Please design the half shell that carries one pole of a 400 V, 16 A rail-mounted breaker. Parts are laid in from the seam side; a matching half closes it.

Datum: X from the rail's middle, Y from the back, Z from the seam. The next pole starts at Z -9.
- Rail: 35 mm hat rail, 1 mm lips. Panel window: 46 mm.
- Terminals: X ±31.5, M5 screws along Y, 6.4 mm wire.
- Pins, 2 x 16: (9, 61), (-7.5, 48).
- Metal through-rivets, 2.8 mm: (±19, 61), (-30, 10), (18.6, 11.8).
- Solenoid: axis Y 40, X -1.5 to 18. Arc chute: X 2 to 15, Y 12.3 to 29.1.
- Opening spring, 4 mm across: pushes 8 N at (-0.5, 61.8).
- Handle spring leg: anchored at (10.9, 55.8).
- A 2 mm coupler swings through the side wall around (-15.8, 47.6).
- Rail clip, 10 mm wide: X 15.7 to 40, Y 1.55 to 6.5; slides out 3 mm along X.
- Calibration nut, M2.5: axis along X at Y 5.3, X -27.2 to -25.2.
- Handle: drum 13 mm across and 10.4 mm wide on the pin at (9, 61), swings 80°.
- Contact carrier: turns on the pin at (-7.5, 48); the opening spring drives it to a stop at (3.2, 48.2).

It must resist flame, 4 kV and -5 to +40 °C. 1.5 million a year.

Dozens of small seats in one shell at this volume mean injection moulding, and the flame and voltage demands point to PA6 V0. The seam runs through the middle of the wire mouths and screw wells, so each half holds an open half of them and the mould pulls straight, with 0.6° of draft.

The side wall is 1.4 mm, which leaves 7.6 mm of depth. Ribs rise from it to seat the chute, solenoid and terminals. The rail recess is 35.4 mm, with a fixed hook on one side; the front is 45 mm for the 46 mm window.

The rivets are metal and reach the outside, so each gets a sleeve that stands 5 mm past the seam and breaks the straight path from live parts. Lips 2 mm high overlap the other half along parts of the seam. A block takes the opening spring, a 1.6 mm peg the handle spring's leg, and a 10.6 × 4.4 mm slot lets the coupler swing.

The model, in CadQuery:

```python
"""Base."""

from math import cos, radians, sin

import cadquery as cq

PITCH = 18
WALL, DRAFT, ROOT_R = 1.4, 0.6, 0.35
HALF = PITCH / 2
FLOOR = HALF - WALL
END, FOOT, NOSE = 39, 37.2, 22.5  # the nose is 45 wide, for a DIN 43880 cover window
SHOULDER, TOP = 42, 64.5
RAIL, RAIL_FLOOR = 17.7, 5.5  # hat rail IEC 60715 TH35: recess 35.4, lips 1 thick
BACK = [(-FOOT, 0), (-31.8, 0), (-29.2, 1), (-27.5, 0), (-RAIL, 0), (-RAIL, RAIL_FLOOR), (RAIL, RAIL_FLOOR), (RAIL, 0), (FOOT, 0)]
FLANK = [(FOOT, 9.5), (END, 15.5), (END, SHOULDER), (NOSE, SHOULDER), (NOSE, TOP)]
OUTLINE = BACK + FLANK + [(-x, y) for x, y in reversed(FLANK)]
HOOK = [(-16.3, 1.2), (-16.2, 3.7), (-RAIL, 4.4)]
LUG, LUG_HOLE, LUG_Z = (22, 26.2, 41.5, 44.7), (24.4, 43.3), 3.1
CHEEK_R, CHEEK_Z, LOCK_HOLE = 7.8, (5.4, 7.6), (9, 66.9)
PANEL, MARK_DEPTH = (-10.2, 14.3, 7.8, 62.2), 0.15
PORT, PORT_D, MAKER_SPOT = (-16.5, 47.5), 7.4, (29, 7.2)
VENT, VENT_Z = (-38, -35, 4.5, 6.5), 6
EXHAUST = (35, 39, 10.5, 12.5)  # behind the chute
RIVETS = [(-19, 61), (19, 61), (-30, 10), (18.6, 11.8)]
RIVET_D = 2.8
RIVET_SEAT = 5.2
RIVET_SINK = 1.5
SLEEVE_D = 4.8
SLEEVE_H = 5
PAD_Z = 6.2
TERMINAL, WELL_D, RING_D, RING_TOP = 31.5, 7.2, 9.4, 43.5
MOUTH_Y, MOUTH_Z, THROAT = (18.7, 27.4), 4, 36
HOOD, HOOD_Z, HOOD_GROOVE = (END - 0.5, END + 1, 27.2, 32.2), 5.7, (38.2, 41, 29.8, 31)
CAGE_Y = 19
HEAD_D = 7.7
AXLE = (9, 61)
OFF = 55
WINDOW = 6.35  # half length; the stalk's root meets its ends at ON, and 10 degrees beyond OFF
DRUM_R = 6.5
PIN_D = 2
PIN_L = 16
PLAY = 0.2
LINK_D = 1.4
LINK_Z = 6
LINK_ROOM = LINK_Z + LINK_D / 2 + 0.15
PIVOT = (-7.5, 48)
OPEN = 18
CARRIER_Z = (-3.7, -1.9)
PEG_D = 1.6
COUPLER_R = 8.7
COUPLER_PORT = (10.6, 4.4)
SEAT_R, SEAT_ANGLE, OPENING_L = 9.7, 30, 12
CONTACT_L = 5
ADJUSTER = (-24.2, 5.3)
NUT_X = -27.2
STROKE = 2.5
CORE_SINK = 2.5
COIL_SPRINGS = {"opening": (0.45, 4, 8, 14.3, OPENING_L), "contact": (0.48, 3.4, 4.5, 6.7, CONTACT_L), "plunger": (0.25, 3.2, 5, 8.1, CORE_SINK + STROKE), "clip": (0.4, 3.2, 6, 9, 8)}
TORSION_SPRINGS = {"handle": (0.4, 2.8, 7, -6.4, (5.5, 290), (4.9, OFF), 120), "trip": (0.3, 2.6, 3, -7.1, (6, 144), (5.6, 20), 80)}
TERMINAL_RIBS = [(25.7, 26.85, 17.9, 41, 0), (26, 38, 17.9, CAGE_Y, 0), (36.15, 38, 18, 33, 0), (26, 38, 38.5, 39.6, 0), (28.6, 29.7, 18, 39, 5.15), (33.3, 34.4, 18, 39, 5.15)]
RIBS = [
    (-2.2, 22, 30.35, 31.6, 0), (21.2, 22.4, 25.5, 31.2, 0), (22, 26, 25.5, 26.6, 0),  # roof of the arc chamber
    (-3.15, -2, 28, 31.1, 0), (-5.4, -4.25, 28, 31.1, 2.2), (8, 9.1, 29.2, 31, 3.1),  # fixed contact
    (-3, 13, 10.1, 11.25, 0), (0.8, 1.9, 11, 17, 3), (12, 13.1, 11, 12.3, 4.1),  # roof of the gas duct, seat of the arc runner
    (15.1, 16.2, 13.5, 29.3, 4.2), (0.8, 1.9, 22, 26, 4.2), (1, 16, 16, 17.1, 5.9), (1, 16, 24, 25.1, 5.9),  # chute
    (0.2, 12.8, 44, 45.55, 3.9), (-0.4, 13.4, 44, 44.9, 3.9), (10, 11.1, 44.5, 48.5, 3), (2.5, 3.6, 44.5, 47.5, 3), (18.05, 19.2, 37, 43, 0),  # yoke, bobbin
    (-28.4, -27.3, 1, 9, 0), (-27.6, -24.5, 1, 2.75, 0), (-27.6, -25.2, 7.85, 9, 0), (-25.1, -24.1, 1, 3.7, 0), (-27.6, -25.2, 2, 8.5, 3),  # nut
    (18.5, 36.5, 6.9, 8, 0), (30, 31.1, 3.5, 7.5, 0), (25, 26.1, 3.2, 7.5, 1.8)]  # clip
ROOMS = [(25, 37, 27.35, 28.65, 3.1), (-37, -25, 27.35, 28.65, 3.1), (0, 2.5, 11.25, 12.35, 4.1), (0, 13, 45.55, 46.65, 4.9), (17, 20, 1.4, 4.45, 5.2), (35, 38, 1.4, 3.7, 5.2)]
LIPS = [(-19.2, 17, 6.3, 7), (-19.2, -18.5, 0.8, 7), (-27, -18.5, 0.8, 1.5), (-21.7, -21, 41.5, 56), (21, 21.7, 41.5, 56), (-15, -5, 63, 63.7)]
LIP_H, LIP_PLAY = 2, 0.1
LIP_SEATS = [(x0 - LIP_PLAY, x1 + LIP_PLAY, y0 - LIP_PLAY, y1 + LIP_PLAY) for x0, x1, y0, y1 in LIPS]


def turn(point, angle, about=(0, 0)):
    """A point given from about, turned round it."""
    c, s = cos(radians(angle)), sin(radians(angle))
    return about[0] + point[0] * c - point[1] * s, about[1] + point[0] * s + point[1] * c


def rect(x0, x1, y0, y1, z=0, plane="XY"):
    """A rectangle between two corners, drawn at height z."""
    return cq.Workplane(plane).workplane(offset=z).center((x0 + x1) / 2, (y0 + y1) / 2).rect(x1 - x0, y1 - y0)


def discs(d, *centres, z=0):
    """Circles of one diameter, drawn at height z."""
    return cq.Workplane(origin=(0, 0, z)).pushPoints(list(centres)).circle(d / 2)


def outline_wire(points):
    return cq.Wire.makePolygon([cq.Vector(x, y, 0) for x, y in points], close=True)


def round_near(sketch, radius, *points):
    """Round the corners of a sketch that lie nearest to the points."""
    for point in points:
        sketch = sketch.reset().vertices(cq.selectors.NearestToPointSelector((*point, 0))).fillet(radius)
    return sketch.reset()


SPRING_SEAT = cq.Plane(
    origin=(*turn((SEAT_R, 0), SEAT_ANGLE - OPEN, PIVOT), 0),
    xDir=(*turn((1, 0), SEAT_ANGLE - OPEN), 0),
    normal=(0, 0, 1),
)


def case_outside():
    """The solid body of a half shell, from the seam outward."""
    fittings = (
        cq.Workplane("XZ", origin=(TERMINAL, SHOULDER - 0.5, 0))
        .circle(RING_D / 2)
        .extrude(-(RING_TOP - SHOULDER + 0.5))
        .faces(">Y")
        .edges()
        .fillet(0.5)
        .intersect(cq.Workplane().box(100, 100, HALF, centered=(True, True, False)))
        .union(rect(*LUG).extrude(LUG_Z, taper=DRAFT))
        .cut(discs(1.4, LUG_HOLE).extrude(LUG_Z))
        .union(rect(*HOOD).extrude(HOOD_Z, taper=DRAFT))  # hood over the wire entry
    )
    cheek = discs(2 * CHEEK_R, AXLE, z=CHEEK_Z[0]).extrude(CHEEK_Z[1] - CHEEK_Z[0]).faces(">Z").edges().fillet(0.8)

    side = cq.Sketch().face(outline_wire(OUTLINE[:5] + HOOK + OUTLINE[5:]))
    side = round_near(side, 2, (-NOSE, TOP), (RAIL, 0))
    side = round_near(side, 0.8, (NOSE, TOP), (-END, SHOULDER), (END, SHOULDER), (-FOOT, 0), (FOOT, 0))
    half = (
        cq.Workplane()
        .placeSketch(side)
        .extrude(HALF, taper=DRAFT)
        .union(fittings)
        .union(fittings.mirror("YZ"))
        .union(cheek)
        .cut(discs(RIVET_SEAT, *RIVETS, z=HALF).extrude(-RIVET_SINK))
    )
    panel = rect(*PANEL, z=HALF).extrude(-MARK_DEPTH).edges("|Z").fillet(1.5)
    marks = discs(PORT_D, PORT, MAKER_SPOT, z=HALF).pushPoints([PORT]).slot2D(5.6, 1.8, 30).extrude(-MARK_DEPTH)
    half = half.cut(panel).cut(marks)
    # the rail recess is relieved at the side wall
    return half.cut(rect(RAIL - 1, RAIL + 1.5, -1, RAIL_FLOOR, z=HALF).extrude(-WALL / 2))


def terminal_openings():
    """Screw well and wire entry at the load end."""
    back, front, _, top = HOOD_GROOVE
    well = (
        cq.Workplane(origin=(TERMINAL, 0, 0))
        .polyline([(0, 38), (HEAD_D / 2 + 0.15, 38), (HEAD_D / 2 + 0.15, 40.6), (WELL_D / 2, 40.8), (WELL_D / 2, 44), (0, 44)])
        .close()
        .revolve(360, (0, 0, 0), (0, 1, 0))
    )
    entry = (
        cq.Workplane()
        .polyline([(THROAT, MOUTH_Y[0]), (front, MOUTH_Y[0]), (front, top), (back, top), (back, MOUTH_Y[1]), (THROAT, MOUTH_Y[1])])
        .close()
        .extrude(MOUTH_Z, taper=DRAFT)
    )
    groove = rect(*HOOD_GROOVE).extrude(MOUTH_Z + 0.8, taper=DRAFT)  # blind groove under the hood
    y0, z0 = MOUTH_Y[0] + 0.1, MOUTH_Z - 0.1
    y1, z1 = 17, MOUTH_Z + 1
    funnel = (
        cq.Workplane("YZ", origin=(END - 1.1, 0, 0))
        .polyline([(y0, 0), (27.15, 0), (27.15, z0), (y0 + 0.08, z0)])
        .close()
        .workplane(offset=1.1)
        .polyline([(y1, 0), (27.15, 0), (27.15, z1), (y1 + 0.08, z1)])
        .close()
        .loft(ruled=True)
    )
    return entry.union(groove).union(funnel).union(well)


def half_shell():
    """What base and cover have in common, drawn as the cover."""
    side = cq.Sketch().face(outline_wire(OUTLINE).offset2D(-WALL, "intersection")[0])
    side = round_near(side, 1.6, (-NOSE, TOP), (NOSE, TOP))
    room = cq.Workplane().placeSketch(side).extrude(FLOOR, taper=DRAFT).faces(">Z").edges().fillet(ROOT_R)

    x0, x1 = AXLE[0] - WINDOW, AXLE[0] + WINDOW
    window = (  # handle window
        cq.Sketch()
        .face(outline_wire([(x0, AXLE[1]), (x1, AXLE[1]), (x1, TOP + 1), (x0, TOP + 1)]))
        .push([AXLE])
        .circle(DRUM_R + 0.35)
        .reset()
        .clean()
    )
    half = (
        case_outside()
        .cut(room)
        .cut(cq.Workplane().placeSketch(window).extrude(CHEEK_Z[0], taper=DRAFT))
        .cut(discs(6.8, AXLE).extrude(LINK_ROOM))  # room for the handle spring
    )
    for *outline, z in RIBS + TERMINAL_RIBS + [(-b, -a, *rest) for a, b, *rest in TERMINAL_RIBS] + [(*seat, 0) for seat in LIP_SEATS]:
        half = half.union(rect(*outline, z=FLOOR).extrude(z - FLOOR, taper=DRAFT))
    for d, centres, z in ((RIVET_SEAT + WALL, RIVETS, PAD_Z), (5.4, RIVETS, 0), (4.4, [AXLE], CHEEK_Z[0]), (4.2, [PIVOT], 5.4)):
        half = half.union(discs(d, *centres, z=FLOOR).extrude(z - FLOOR, taper=DRAFT))
    half = half.cut(discs(RIVET_SEAT, *RIVETS, z=HALF).extrude(-RIVET_SINK))
    for *outline, z in ROOMS + [(*EXHAUST, VENT_Z), (*VENT, VENT_Z)]:
        half = half.cut(rect(*outline).extrude(z, taper=DRAFT))
    openings = terminal_openings()
    return (
        half.cut(discs(RIVET_D + PLAY, *RIVETS).extrude(HALF))
        .cut(discs(1.3, LOCK_HOLE).extrude(HALF))
        .cut(discs(PIN_D + 0.05, AXLE, PIVOT).extrude(PIN_L / 2 + 0.1))
        .cut(cq.Workplane("YZ", origin=(NUT_X - 1, ADJUSTER[1], 0)).circle(1.4).extrude(1, both=True))
        .cut(openings)
        .cut(openings.mirror("YZ"))
    )


def make_end_base():
    seat_z = CARRIER_Z[1] - COIL_SPRINGS["opening"][1] / 2 - 0.1
    base = half_shell().mirror("XY")
    for lip in LIPS:
        base = base.union(rect(*lip).extrude(LIP_H))
    base = base.union(discs(SLEEVE_D, *RIVETS).extrude(SLEEVE_H, taper=DRAFT))
    base = base.cut(discs(RIVET_D + 0.5, *RIVETS, z=SLEEVE_H).extrude(-SLEEVE_H - HALF, taper=DRAFT))
    # stop of the carrier, seat of the opening spring
    stop = rect(-0.4, 2, -3.3, -2, z=-FLOOR, plane=SPRING_SEAT).extrude(FLOOR, taper=DRAFT)
    seat = (
        cq.Workplane(SPRING_SEAT)
        .workplane(offset=-FLOOR)
        .polyline([(-3.2, 10.6), (-2.15, 10.6), (-2.15, OPENING_L), (2.15, OPENING_L), (2.15, 11.1), (2.6, 11.1), (3, 12.2), (3, 13.2), (-2.15, 13.2), (-2.15, 14.6), (-3.2, 14.6)])
        .close()
        .extrude(FLOOR, taper=DRAFT)
    )
    ledge = rect(-2.5, 2.5, 11, OPENING_L + 0.5, z=-FLOOR, plane=SPRING_SEAT).extrude(FLOOR + seat_z, taper=DRAFT)
    radius, angle = TORSION_SPRINGS["handle"][4]
    peg = discs(PEG_D, turn((radius, 0), angle, AXLE), z=-FLOOR).extrude(FLOOR - CHEEK_Z[0])
    return base.union(stop).union(seat).union(ledge).union(peg)


shell = make_end_base()

port = (
    cq.Workplane(origin=(*turn((-COUPLER_R + 0.4, -0.4), 0, PIVOT), 0))
    .slot2D(*COUPLER_PORT, 90)
    .extrude(HALF, both=True)
)

result = shell.cut(port)
```
